This part carries a robot's head and turns it. Heights are from the face of the servo horn that drives it.

- Servo horn: 12 mm across, two M2 threads 3.8 mm each side of the axis; 0.07 N·m lasting.
- Bearing: 25 × 37 × 7 mm, from height 2 to 9 mm. Its inner ring turns with the neck.
- Head: two halves with screw bosses that face each other 5 mm apart, 10 mm each side of the axis, at height 38 mm. The screws, 2.9 mm tapping screws, run fore and aft. The head's opening is 29.6 mm across.
- A two-pole plug and its lead pass up into the head, beside the horn.
- Motion: 60° each way at 300°/s.
- Load: a brief push of 50 N on the face, at height 64 mm.
- 3,000 a year.

A hollow cup does both jobs: its floor sits on the horn and its inside leads the wires up. The floor is 2 mm thick, with a 7.6 mm hole set off the axis for the plug. The journal is 24.94 mm across, to be glued in the bearing. Above it the cup steps out to 29 mm, which rests on the inner ring and still passes the head's opening.

Two upright lugs rise from the cup and fill the 5 mm between the head's bosses. Where they leave the cup, at height 33 mm, the push bends them with 50 N × 31 mm; over about 60 mm³ that is 26 MPa. The screw holes, at height 38 mm, can be worse: they leave 3.8 mm of each lug's 6.9 mm width, and 50 N × 26 mm over about 32 mm³ is 41 MPa if the clamped bosses take none of the bending. ABS bears about 42, so a brief push should only just pass, and both spots are to be tested, the holes first. If they crack, PC-ABS, which bears about 55, is the remedy.

It is injection moulded, with stock on the journal, which is then turned true. The screw holes in the lugs are drilled, since they lie across the mould's opening.

The part in build123d (millimetres):

```python
"""Neck. The face of the servo horn lies at z = 434, and the robot faces -y."""

import math
from build123d import *

HEAD_Z = 498
GLUE_PLAY = 0.06
LEAD_IN = 0.5
WALL = 2
NECK_SCREWS = [(-10, -26), (10, -26)]
NECK_D, NECK_LOW, NECK_TOP, NECK_LUG = 29, 434, 467, 5
EYE_PLUG_HOLE, EYE_PLUG_Y = 7.6, 6.2  # passes a JST PH plug of two poles
NECK_BEARING = (25, 37, 7)
NECK_PLATE_TOP = 443
MICRO_HORN = 3.8
CUT = Mode.SUBTRACT


def slope(angle):
    return math.tan(math.radians(angle))


def cones(plane, spots, d, start, end, draft):
    """Round pins along the plane's normal, d across at start, widening by draft toward end."""
    length, way = abs(end - start), plane.z_dir * math.copysign(1, end - start)
    feet = [Plane(plane.from_local_coords((*spot, start)), z_dir=way) for spot in spots]
    return [Solid.make_cone(d / 2, d / 2 + length * slope(draft), length, foot) if draft else Solid.make_cylinder(d / 2, length, foot) for foot in feet]


def posts(plane, spots, d, start, end, draft=0.0, mode=Mode.ADD):
    """Bosses or holes in the piece that is being built."""
    add(cones(plane, spots, d, start, end, draft), mode=mode)


def rib(a, b, thick, root, tip, draft, plane=Plane.XY):
    """A drafted wall from a to b, thick at its root."""
    along = Vector(*b) - Vector(*a)
    base = plane.offset(root) * Pos((Vector(*a) + Vector(*b)) / 2) * Rot(Z=math.degrees(math.atan2(along.Y, along.X))) * Face.make_rect(along.length, thick)
    return Solid.extrude_taper(base if tip > root else -base, plane.z_dir * (tip - root), draft)


def polygon(points):
    return Face(Wire.make_polygon(points))


def chamfered(points, corners):
    """The outline with a lead-in at each of these corners."""
    back = lambda p, q: tuple(Vector(p) + (Vector(q) - Vector(p)).normalized() * LEAD_IN)[:2]
    return [spot for a, p, b in zip([points[-1], *points], points, [*points[1:], points[0]]) for spot in ([back(p, a), back(p, b)] if p in corners else [p])]


def lathe(points, lead_ins=()):
    """A solid turned about z from its outline of (radius, z)."""
    return Solid.revolve(Plane.XZ * polygon(chamfered(points, lead_ins)), 360, Axis.Z)


def neck_moulding(stock=0.0):
    """Stock lies on the journal."""
    r, journal, top, lug = NECK_D / 2, (NECK_BEARING[0] - GLUE_PLAY) / 2, NECK_PLATE_TOP, HEAD_Z + NECK_SCREWS[0][1] + 3.5
    with BuildPart() as neck:
        add([rib((s * 6.2, 0), (s * (r - 0.6), 0), NECK_LUG + 0.75, NECK_LOW + 1, lug, 0.6) for s in (-1, 1)])  # lugs for the head's screws
        add(lathe([(journal - 1, NECK_LOW), (r, NECK_LOW), (r, top + 1), (journal - 1, top + 1)]), mode=CUT)
        outside = [(0, NECK_LOW), (journal + stock / 2, NECK_LOW), (journal + stock, top), (r, top), (r - 0.3, NECK_TOP)]
        add(lathe([*outside, (r - 2, NECK_TOP), (r - 2.3, top + 4), (journal - 2, top + 2), (journal - 2.2, NECK_LOW + WALL), (0, NECK_LOW + WALL)], [(journal, NECK_LOW)]))
        posts(Plane.XY, [(s * MICRO_HORN, 0) for s in (-1, 1)], 2.3, NECK_LOW - 1, NECK_LOW + 3, mode=CUT)
        posts(Plane.XY, [(0, EYE_PLUG_Y)], EYE_PLUG_HOLE, NECK_LOW - 1, NECK_LOW + 3, mode=CUT)  # the plug goes through before the neck is set on the horn, which covers part of this hole
    return neck.part


with BuildPart() as neck:
    add(neck_moulding())
    posts(Plane.XZ, [(x, HEAD_Z + z) for x, z in NECK_SCREWS], 3.1, -3, 3, mode=CUT)

result = neck.part
```
